Posts stand out from the side of a robot's hull and hold two plastic strips, on which the top run of a rubber track slides. The hull wall is 12 mm aluminium plate that can be welded. Measured from its outer face, the strips' centre lines lie at 41 and 115 mm; each strip is 20 mm wide and 15 mm high, and is held from above by one countersunk M6 × 30 screw per post. Belt, mud and jolts together press on a post with about 200 N, shared by both strips. Nothing may stand out more than 135 mm, where the wheels end. The yearly need is 240 posts, for use in wet and grit.

A post is a short cantilever with two threads in it. I cut it from 20 mm square 6061-T6 bar: the flat top seats the strips, and the alloy can be welded to the hull.

With 100 N at 41 mm and 100 N at 115 mm, the root bears 15.6 Nm. On a section modulus of 1,333 mm³ that is 12 MPa, so stiffness and thread length set the size, not strength. The 15 mm strip leaves about 15 mm of the screw for the bar, and 20 mm of depth takes all of it.

The bar is 125 mm long. It reaches 10 mm past the outer screw's centre, so the whole strip is carried, and ends 10 mm short of the limit. The two M6 holes go right through, which is simpler to tap and lets water out. Sawing, drilling and tapping are all it needs.

The part in build123d (millimetres):

```python
"""Skid post."""

from math import acos, sin, tan
from build123d import *

RIGHT, LEFT = -1, 1
SIDES = {RIGHT: "right", LEFT: "left"}
TRACK_Y = 268
HULL_HALF = 190
SKID_OFFSET = 37
POST_BAR = 20


def rounded_wire(corners):
    """A closed outline through corners (x, y) or (x, y, radius)."""
    points = [Vector(c[0], c[1]) for c in corners]
    spans = []
    for k, corner in enumerate(corners):
        here, radius = points[k], corner[2] if len(corner) > 2 else 0
        back, ahead = (points[k - 1] - here).normalized(), (points[(k + 1) % len(points)] - here).normalized()
        half = acos(back.dot(ahead)) / 2
        crown = here + (back + ahead).normalized() * (radius / sin(half) - radius) if radius else None
        spans.append((here + back * radius / tan(half), crown, here + ahead * radius / tan(half)))
    edges = []
    for k, (start, crown, end) in enumerate(spans):
        if (start - spans[k - 1][2]).length > 1e-6:
            edges.append(Edge.make_line(spans[k - 1][2], start))
        if crown is not None:
            edges.append(Edge.make_three_point_arc(start, crown, end))
    return Wire(edges)


def outline(corners, plane=Plane.XY):
    face = Face(rounded_wire(corners))
    return plane * (face if face.normal_at().Z > 0 else Face(rounded_wire(corners[::-1])))


def oblong(x0, x1, y0, y1, radius=0, plane=Plane.XY):
    return outline([(x0, y0, radius), (x1, y0, radius), (x1, y1, radius), (x0, y1, radius)], plane)


def centred(width, height, radius=0, plane=Plane.XY):
    return oblong(-width / 2, width / 2, -height / 2, height / 2, radius, plane)


def through(diameter, places, plane=Plane.XY):
    with Locations(plane), Locations(*places):
        Hole(diameter / 2, depth=2000)


SPROCKET_Z = TRACK_Y - HULL_HALF

with BuildPart() as post:
    extrude(centred(POST_BAR, POST_BAR), SPROCKET_Z + SKID_OFFSET + 10)
    through(6, [(0, SPROCKET_Z + s * SKID_OFFSET) for s in SIDES], Plane.XZ)

result = post.part
```
